Each suction cup on our robot tool hangs on a sprung hexagon rod, and needs a housing for that rod and its spring. From outside, a clamp with a 20 mm bore holds the housing at any height.

Inside, from the bottom up: the rod is 9 mm across flats and slides in a bronze bush, 14 mm across and 24 long, pressed in from above. On the bush rests the rod's flange, 14 mm across and 1.5 thick, which must be free to rise 15 mm. A cap with an M16 x 1 thread then closes the top. Its thread reaches 6 mm in, its end stops the flange, and its own 20 mm flange seats on the housing. The cup can pull down with 65 N. Fitters must be able to open it for a new spring. 144 a year.

All the features are round and share one axis, so this is a turned part in 6061-T6, 20 mm outside to suit the clamp.

Its length is a sum: a 1.5 mm lip at the bottom, 24 mm of bush, 1.5 mm of flange, 15 mm of travel and 6 mm of cap make 48 mm.

The bottom opening is 12 mm. The hexagon measures 10.4 mm over its corners and passes, while the 14 mm bush can't. So the cup's pull goes through the bush onto the lip, not onto the press fit: even with a 0.5 mm chamfer on the bush, 20 mm² bear the 65 N, at about 3 MPa.

Above the bush the bore opens to 15 mm. That is the tapping size for M16 x 1, and it leaves the flange 0.5 mm free all round. The thread is 7.5 mm deep, so the cap seats on its flange before it runs out of thread. The wall is 3 mm around the bush and 2 mm at the thread. The outside stays plain, with 0.5 mm chamfers, so the clamp can grip at any height.

CAD program (build123d, mm):

```python
"""Holder sleeve."""

from build123d import *

G18 = 9.73  # pipe thread G1/8, ISO 228
PITCH = {3: 0.5, 4: 0.7, 5: 0.8, 6: 1.0, 8: 1.25, G18: 0.907, 12: 1.5, 16: 1.0}
TAP_DRILL = {3: 2.5, 4: 3.3, 5: 4.2, 6: 5.0, 8: 6.8, G18: 8.8, 12: 10.5, 16: 15.0}
LEAD_IN = 0.5
STEM_D = 20
SLEEVE_L, SLEEVE_LIP, SLEEVE_MOUTH, SLEEVE_THREAD = 48, 1.5, 12, 7.5
HEX_BUSH_D = 14
HEX_BUSH_L = 24
SLEEVE_CAP_D = 16
Z = Vector(0, 0, 1)
ON_BASE = (Align.CENTER, Align.CENTER, Align.MIN)


def hole(at, way, d, depth):
    with Locations(Plane(at, z_dir=way)):
        Cylinder(d / 2, depth, align=ON_BASE, mode=Mode.SUBTRACT)


def tapped(at, way, size, depth, drilled=None):
    hole(at, way, size, depth)
    hole(at, way, TAP_DRILL[size], drilled or depth + 3 * PITCH[size])


with BuildPart() as part:
    Cylinder(STEM_D / 2, SLEEVE_L, align=ON_BASE)
    chamfer(part.edges().filter_by(GeomType.CIRCLE), LEAD_IN)
    Hole(SLEEVE_MOUTH / 2)
    hole(Z * SLEEVE_L, -Z, HEX_BUSH_D, SLEEVE_L - SLEEVE_LIP)
    tapped(Z * SLEEVE_L, -Z, SLEEVE_CAP_D, SLEEVE_THREAD, SLEEVE_L - SLEEVE_LIP - HEX_BUSH_L)

result = part.part
```
